- Job: closes the underside of a small quadcopter, and carries the tail half when it stands.
- Datum: x aft, y right, z up from the ground; centre of gravity near x = 0.
- The lower shell's flat underside is at z = 24.3, about 31 mm wide ahead of x = −32 and 36 mm behind x = −28. Aft of x = 16.2 it steps down to z = 15.3.
- The shell offers blind 1.1 mm pilot holes at (−49.5, ±7), face at z = 19.5, and at (21.5, ±4.5), face at z = 15.3.
- A downward camera with a 6.5 mm barrel stands at (−20, 0), its tip at z = 11.4. It needs a clear view.
- The circuit board above it, x −34 to 5, gives off heat that must escape.
- The other ground contacts are two legs at about (−76, ±99).
- Load: 15 N on one ground contact.
- Dry use, 0 to 40 °C. 200,000 a year.

The craft needs ground contacts behind its centre of gravity, so two feet stand at x = 21.8, y = ±10.5. Each is a hollow 10 × 6 mm box that tapers by 4° a side down to the ground. The rear screw bosses stand 6 mm inboard of them and take a 15 N landing up into the shell over a short path.

The cover is an injection-moulded ABS tray with 1 mm walls. Its floor is at z = 11, just low enough to surround the tip of the camera's barrel, which looks out through a 6.9 mm hole. The sides lean in below z = 18. The rim steps down at x = 16.2 to follow the shell.

Twelve slots, 1.3 mm wide, give about 330 mm² for warm air. They lie in the flat floor, so the two mould halves can shut on each other there and no slide is needed. Four 1.4 mm screws go in from below, with their heads sunk in the bosses and 1 mm of plastic under each.

CAD program (CadQuery, mm):

```python
"""Belly cover."""

import math
import cadquery as cq

WALL, THIN, DRAFT = 1.2, 1.0, 1.0
PLAY = 0.2  # all round the camera's barrel
CLEAR_D = 1.6
SINK_D = 3.1
GRIP = 1.0
REAR_HINGE = (29.3, 21.7, 24.3)
WING = [(16.2, 17.5, 2.5), (25.2, 31.3, 4), (33.2, 31.3, 7), (41.6, 23.6, 14), (47.2, 12.0, 3)]
FLOOR_Z = 24.3
BELLY = [(-58, 15.0, 7), (-32, 15.2, 8), (-27, 18.0, 8), (31.3, 18.0, 6)]
BELLY_Z, BELLY_KNEE_Z, BELLY_CHAMFER = 11.0, 18.0, 3.6
BELLY_SCREWS, BELLY_FRONT_Z = [(-49.5, 7.0), (21.5, 4.5)], 19.5
FOOT_AT, FOOT_SIZE = (21.8, 10.5), (10.0, 6.0)
VENT_W, VENT_PITCH, VENTS = 1.3, 3.0, [(-42, -26.5, 5), (-13.5, 12, 7)]  # from x, to x, count
ARM_DEPTH = 7.6
THRUST = 0.1
SHELF_Z = -ARM_DEPTH - 2 * THRUST
REAR_SHELF_Z = REAR_HINGE[2] + SHELF_Z
MODULE = (8.0, 3.5, 6.5, 4.3)
FLOW_X = -20.0


def tan(angle):
    return math.tan(math.radians(angle))


def both_sides(half):
    """A whole outline from its right half."""
    return [*half, *((x, -y, *rest) for x, y, *rest in reversed(half))]


def outline(corners, inset=0.0):
    """A wire on the XY plane through corners (x, y, radius), its sides moved inward by inset."""
    if sum(a[0] * b[1] - a[1] * b[0] for a, b in zip(corners, [*corners[1:], corners[0]])) < 0:
        corners = corners[::-1]
    points, marks = [cq.Vector(c[0], c[1], 0) for c in corners], []
    for k, p in enumerate(points):
        a, b = (p - points[k - 1]).normalized(), (points[(k + 1) % len(points)] - p).normalized()
        turn = math.atan2(a.cross(b).z, a.dot(b))
        inward = cq.Vector(-(a + b).y, (a + b).x, 0).normalized()
        p = p + inward * (inset / math.cos(turn / 2))
        r = max(corners[k][2] - inset * math.copysign(1, turn), 0.6)
        run, bulge = r * abs(math.tan(turn / 2)), math.copysign(r / math.cos(turn / 2) - r, turn)
        marks.append((p - a * run, p + inward * bulge, p + b * run))
    edges = []
    for before, (start, middle, end) in zip(marks[-1:] + marks, marks):
        edges.append(cq.Edge.makeLine(before[2], start))
        edges.append(cq.Edge.makeThreePointArc(start, middle, end))
    return cq.Wire.assembleEdges(edges)


def oblong(x0, x1, y0, y1, r=0):
    return [(x0, y0, r), (x1, y0, r), (x1, y1, r), (x0, y1, r)]


def post(at, z0, z1, d, draft=DRAFT):
    """A round boss or core pin that narrows from z0 up to z1, where it is d across."""
    h = z1 - z0
    base = cq.Vector(at[0], at[1], z0)
    if draft:
        solid = cq.Solid.makeCone(d / 2 + h * tan(draft), d / 2, h, base)
    else:
        solid = cq.Solid.makeCylinder(d / 2, h, base)
    return cq.Workplane(obj=solid)


def pairs(*places):
    return [(x, side * y) for x, y in places for side in (1, -1)]


def sunk_hole(at, z, floor):
    """A screw's way up to the face at z, with its head sunk in from the floor."""
    return post(at, floor - 0.5, z - GRIP, SINK_D, 0.6).union(post(at, z - GRIP - 0.1, z + 0.1, CLEAR_D, 0))


def belly_form(inset=0.0):
    top = FLOOR_Z + bool(inset)
    knee = inset + (FLOOR_Z - BELLY_KNEE_Z) * tan(DRAFT)
    levels = ((top, inset), (BELLY_KNEE_Z + inset * 0.25, knee), (BELLY_Z + inset, knee + BELLY_CHAMFER - inset * 0.4))
    wires = [outline(both_sides(BELLY), step).translate(cq.Vector(0, 0, z)) for z, step in levels]
    return cq.Workplane(obj=cq.Solid.makeLoft(wires, True))


def belly_seats():
    """Where the belly cover's bosses meet the lower shell."""
    return [(at, z) for place, z in zip(BELLY_SCREWS, (BELLY_FRONT_Z, REAR_SHELF_Z - WALL)) for at in pairs(place)]


def belly_step():
    return (
        cq.Workplane("XZ")
        .polyline([(WING[0][0] - 0.3, 40), (WING[0][0], REAR_SHELF_Z - WALL), (70, REAR_SHELF_Z - WALL), (70, 40)])
        .close()
        .extrude(40, both=True)
    )


def feet(inset=0.0):
    (x, y), (length, width) = FOOT_AT, FOOT_SIZE
    corners = oblong(x - length / 2, x + length / 2, y - width / 2, y + width / 2, 2.4)
    return (
        cq.Workplane("XY")
        .add(outline(corners, inset))
        .toPending()
        .extrude(BELLY_Z + 0.5, taper=4)
        .mirror("XY")
        .translate((0, 0, BELLY_Z + 0.5 + inset))
        .mirror("XZ", union=True)
    )


def belly_openings():
    z, depth = BELLY_Z - 0.3, THIN + 0.6
    openings = cq.Workplane("XY", origin=(FLOW_X, 0, z)).circle(MODULE[2] / 2 + PLAY).extrude(depth)
    for x0, x1, count in VENTS:
        openings = openings.union(
            cq.Workplane("XY", origin=((x0 + x1) / 2, 0, z))
            .rarray(VENT_PITCH, VENT_PITCH, 1, count)
            .slot2D(x1 - x0, VENT_W)
            .extrude(depth)
        )
    return openings


def make_belly_cover():
    cover = belly_form().union(feet())
    cover = cover.cut(belly_form(THIN)).cut(feet(THIN))
    cover = cover.cut(belly_step())
    for at, z in belly_seats():
        cover = cover.union(post(at, BELLY_Z + 0.5, z, SINK_D + 2 * THIN))
    for at, z in belly_seats():
        cover = cover.cut(sunk_hole(at, z, BELLY_Z))
    return cover.cut(belly_openings())


result = make_belly_cover()
```
